A finger that plays a sharp swings on a fixed 8 mm stainless shaft. It needs a bearing piece that also holds its layers in place.

Measure along the shaft from the finger's middle plane. In the middle sits a 3 mm acetal driving arm with a 13 mm bore. Against each side of it lies a 2 mm acrylic plate with an 11 mm hole. The acrylic must never rub on the shaft or on the neighbours. Those are the hubs of the next fingers, whose ends stand at ±5.65 mm.

A solenoid lifts the arm with 9 N, 61 mm behind the shaft, and the key pushes back 148 mm ahead of it, so the bearing sees about 13 N. A pin between arm and plates carries the torque. The swing is 4.2°, up to five times a second, without oil. Two fingers in each robot, so twenty a year.

Dry running on stainless steel at 13 N suits acetal. Over an 8 mm bore 11.1 mm long the pressure is only about 0.15 MPa. The hub is turned and reamed on the bar, then finished from the other end.

It has three steps. The middle is 13.08 mm in diameter and 3 wide, exactly the arm's thickness, so the arm presses on with 0.08 mm of interference and its faces end flush. On both sides the diameter drops to 10.95, on which the acrylic plates slide up to the arm.

The ends reach ±5.55 mm. That is 2.05 mm beyond each plate, so only hubs touch hubs, and 0.1 mm short of each neighbour, which keeps the finger over its key without binding. The bore is 8.1 mm with a lead-in at each end.

CAD program (CadQuery, mm):

```python
"""Black hub."""

import cadquery as cq

KEY_PITCH = 23.5
LEAD_IN = 0.4
SHAFT_HOLE = 8.1
WHITE = dict(plate=3, gap=6)
BLACK = dict(gap=3)
TAIL_SEAT = 13
HUB_D = 11
HUB_PLAY = 0.1
HUB_PRESS = 0.08

HUB_SHORT = WHITE["gap"] / 2 + WHITE["plate"] + HUB_PLAY
HUB_ENDS = {"black": (HUB_SHORT + HUB_PLAY - KEY_PITCH / 2, KEY_PITCH / 2 - HUB_SHORT - HUB_PLAY)}


def finger_hub(kind, low, high):
    """The finger's bearing. Its ends keep the fingers at the keys' pitch."""
    neck, seat, half = (HUB_D - 0.05) / 2, (TAIL_SEAT + HUB_PRESS) / 2, kind["gap"] / 2
    return (
        cq.Workplane("XZ")
        .polyline([
            (0, low), (neck - 0.3, low), (neck, low + 0.3), (neck, -half),
            (seat - 0.3, -half), (seat, 0.3 - half), (seat, half),
            (neck, half), (neck, high - 0.3), (neck - 0.3, high), (0, high),
        ])
        .close()
        .revolve(360, (0, 0, 0), (0, 1, 0))
        .faces(">Z")
        .workplane(origin=(0, 0, high))
        .hole(SHAFT_HOLE)
        .edges("%CIRCLE")
        .edges(cq.selectors.RadiusNthSelector(0))
        .chamfer(LEAD_IN)
    )


result = finger_hub(BLACK, *HUB_ENDS["black"])
```
